Subject: first segment of a robot finger, 72 a year.

Datum is the knuckle's axis, with the finger along -z and bending toward +y. The segment turns with a 6 mm shaft. Two steel levers, each 2 thick, transmit the torque: their outer faces are 9 apart, their hubs 11 across, and their 5 mm wide arms reach 21 from the axis. Their heels, out to y -9.5 and z 5.85, meet the palm at z 6 when the finger is straight. The palm leaves 9.6 for the hub, and beside it reaches up to 12.7 from the axis. On one stalled finger they bring 1.3 N m.

The outer finger hinges at z -38 on a 2 mm pin, 14 long. Its tongue is 6.4 wide and 14 across, and it must fold 90 degrees toward the palm. A lip on the tongue, out to 6.2 behind and 7.15 above the hinge, must meet your part within 2 degrees of straight, so that the finger can't bend backward. The pin must stay fixed in your part. A link, 1.5 thick, runs in the middle plane from a fixed pin at y 6, z 3.1 to a pin in the tongue, 3.3 behind and 4.8 above the hinge.

Neighbouring fingers are 19 apart. People will shake this hand, so no sharp edges.

The torque reaches this part through steel levers, so the body itself can be plastic. I choose laser-sintered PA12, which forms the pockets and crossing slots in one go, and have it painted.

A 5 mm web lies between the levers. Each lever's arm is bonded into a pocket 5.2 mm wide that runs 21.3 mm out from the axis, so the pocket's sides push as well as the glue. The shaft's hole is 6.2 mm: the plastic runs clear and the levers do the driving.

The body is 16 mm thick at the root and tapers to about 15, which leaves 3 mm to the next finger. At the middle joint a 7 mm slot gives the tongue 0.3 mm a side, between cheeks of almost 4 mm. The palm side is cut away at 36 degrees so that the finger can fold. A 2 mm wide slot frees the link.

You ruled out sharp edges, and plain slots would leave them: about 62 degrees on the back of the cheeks, and 83 along the link's slot. So the mouths of both slots are rounded to a radius of 0.5 mm, and so is the 9 mm wide ridge that covers the levers' backs. The stop for the tongue's lip still lies flat out to 6.4 mm behind the hinge, and the lip reaches 6.2. The other edges that a hand can reach, such as those round the fold's cut, are about square or blunter. I have them rubbed down to the same radius before painting.

Printed holes aren't accurate enough for a pin, so this one is drilled to 1.95 mm in a jig and grips it.

The part in CadQuery (millimetres):

```python
"""Long phalanx."""

import math
import cadquery as cq

KNUCKLE_Z = -91
FINGER_HUB = 9
HUB_D = 11
SIDE_PLAY = 0.3
D_SHAFT = 6
PALM_ROOT = KNUCKLE_Z + 6
PHALANX_START = 13
LEVER, LEVER_ARM, LEVER_REACH = 2, 5, 21   # two steel levers key each finger to that shaft, and bear a stalled grip on one finger
HEEL = 9.5
STOP_GAP = 0.15
PHALANGES = {"Long": (38, 16), "Short": (30, 15)}   # from the knuckle to the middle joint: length, thickness
JOINT_D = 14.5
TONGUE_D = 14
TONGUE = 6.4
JOINT_START = 5
JOINT_WEDGE = 36
PIN_GRIPS = 1.95
LINK_PIN = (-3.3, 4.8)
LINK_EYE = 4.6
LINK_SLOT = 2
EDGE, DEEP = 0.5, 0.47   # the radius of the edges that a hand meets, and how deep its middle lies: a little less, so that the round cuts cleanly through both faces


def roller(d, width, y=0, z=0):
    """A cylinder along x, about x = 0."""
    return cq.Solid.makeCylinder(d / 2, width, cq.Vector(-width / 2, y, z), cq.Vector(1, 0, 0))


def slab(corners, width):
    """An outline of (y, z), that wide about x = 0."""
    return cq.Workplane("YZ", origin=(-width / 2, 0, 0)).polyline(corners).close().extrude(width)


def edge_waste(core, p, q):
    """The section to cut off an edge to round it, from the round's middle and the ways out of the edge's two faces."""
    p, q = p.normalized(), q.normalized()
    arc = cq.Edge.makeThreePointArc(core + q * EDGE, core + (p + q).normalized() * EDGE, core + p * EDGE)
    corners = [core + p * EDGE, core + p, core + (p + q) * (1 / (1 + p.dot(q))), core + q, core + q * EDGE]
    return cq.Face.makeFromWires(cq.Wire.assembleEdges([arc, *cq.Wire.makePolygon(corners).Edges()]))


def slot_round(half, r, way=1, z=0):
    """For a slot's edge at x = half in a round skin of radius r: the middle of its round, and the section to cut off."""
    x = half + math.copysign(DEEP, half)
    core = cq.Vector(x, way * math.sqrt((r - DEEP) ** 2 - x ** 2), z)
    return core, edge_waste(core, cq.Vector(-half, 0, 0), cq.Vector(core.x, core.y, 0))


def slot_edges(half, skin, way, top, foot):
    """What to cut off both edges of a slot along z, toward +y (1) or -y (-1); skin gives the body's radius at a height."""
    ends = [[slot_round(x, skin(z), way, z) for z in (top, foot)] for x in (half, -half)]
    return [cq.Solid.extrudeLinear(section, b - a) for (a, section), (b, _) in ends]


def lever_web(width):
    """About the knuckle: the hub, the heel on its back, and the arm."""
    half, top = LEVER_ARM / 2, PALM_ROOT - STOP_GAP - KNUCKLE_Z
    return (
        slab([(0, HUB_D / 2), (3 - HEEL, top), (-HEEL, top), (-HEEL, top - 3), (-half, -8), (-half, -LEVER_REACH), (half, -LEVER_REACH), (half, 0)], width)
        .union(roller(HUB_D, width))
        .edges("|X")
        .filter(lambda e: e.Center().z < -1 or e.Center().y < 1 - HEEL)
        .fillet(1)
    )


def make_phalanx(kind):
    """Along -z from the knuckle; it bends toward +y, and its link lies in a slot on that side. Its levers are bonded to the web and into the two pockets."""
    (length, d), gap, web, room = PHALANGES[kind], TONGUE + 2 * SIDE_PLAY, FINGER_HUB / 2 - LEVER, TONGUE_D / 2 + SIDE_PLAY
    back, half, floor = LINK_PIN[0] - LINK_EYE / 2 - 0.2, LEVER_ARM / 2 + 0.1, -LEVER_REACH - 0.3
    pocket = slab([(-HEEL - 0.3, 3), (-half, -8.2), (-half, floor), (half, floor), (half, 3)], LEVER + 0.1)
    skin = lambda z: (d - (d - JOINT_D - 0.4) * (-PHALANX_START - 1 - z) / (length - PHALANX_START - 2)) / 2
    stop, lean = room - length, math.radians(JOINT_WEDGE)
    up, out = cq.Vector(0, math.sin(lean), math.cos(lean)), cq.Vector(0, math.cos(lean), -math.sin(lean))   # along the fold's cut, and out of it
    origin = cq.Vector(0, 0, 0)

    # The tongue's slot in the back, with a round mouth: between the cheeks, and below the stop for the tongue's lip
    between = cq.Workplane("XY").box(gap, 10, stop + 1 + length, centered=False).translate((-gap / 2, -10, -length))
    for edge in slot_edges(gap / 2, skin, -1, stop + 1, -length):
        between = between.union(edge)
    brow = cq.Solid.revolve(
        edge_waste(cq.Vector(skin(stop) - DEEP, 0, stop + DEEP), cq.Vector(0, 0, -1), cq.Vector(1, 0, 0)),
        360, origin, cq.Vector(0, 0, 1))
    below = cq.Workplane("XY", origin=(0, 0, stop)).circle(12).extrude(-(room + 1)).union(brow)
    mouth = between.intersect(below)

    # the cheeks' rims are round
    cheeks = cq.Workplane("XY").sphere(JOINT_D / 2).rotate((0, 0, 0), (0, 1, 0), 90)
    for x in (gap / 2, -gap / 2):
        cheeks = cheeks.cut(cq.Solid.revolve(slot_round(x, JOINT_D / 2)[1], 360, origin, cq.Vector(1, 0, 0)))

    # it covers the levers' backs
    ridge = (
        slab([(-HEEL, 1), (-6, -PHALANX_START - 1), (0, -PHALANX_START - 1), (0, 1)], FINGER_HUB)
        .faces("<Y").edges().fillet(EDGE)
    )

    # The room on the palm's side of the middle joint, toward the knuckle
    wedge = slab([(0, -length), (20 * math.tan(lean), 20 - length), (20, -length)], 30)

    body = (
        cq.Workplane("XZ")
        .polyline([(0, -PHALANX_START), (d / 2 - 1, -PHALANX_START), (d / 2, -PHALANX_START - 1), ((JOINT_D + 0.4) / 2, 1 - length), (0, 1 - length)])
        .close()
        .revolve(360, (0, 0, 0), (0, 1, 0))
        .cut(wedge)
        .union(cheeks.translate((0, 0, -length)))
        .union(lever_web(2 * web))
        .union(ridge)
    )
    for s in (-1, 1):
        body = body.cut(pocket.translate((s * (web + (LEVER + 0.1) / 2), 0, 0)))
    body = body.cut(roller(D_SHAFT + 0.2, FINGER_HUB))

    link_slot = slab([(1.5, 7), (1.5, -4), (back, room + 1 - length), (back, -length), (12, -length), (12, 7)], LINK_SLOT)
    tools = [
        roller(2 * room, gap, z=-length),
        cq.Solid.makeBox(gap, 20, 10 + JOINT_START, cq.Vector(-gap / 2, -10, -10 - length)),
        *mouth.vals(),
        roller(PIN_GRIPS, JOINT_D + 0.1, z=-length),
        *link_slot.vals(),
        *slot_edges(LINK_SLOT / 2, skin, 1, -PHALANX_START, -length),   # the mouth of the link's slot, in the skin and in the fold's cut
    ]
    for x in (LINK_SLOT / 2 + DEEP, -LINK_SLOT / 2 - DEEP):
        core = cq.Vector(x, 0, -length) + up * 6 - out * DEEP
        tools.append(cq.Solid.extrudeLinear(edge_waste(core, cq.Vector(-x, 0, 0), out), up * 8))
    return cq.Workplane(obj=body.val().cut(*tools).clean())


result = make_phalanx("Long")
```
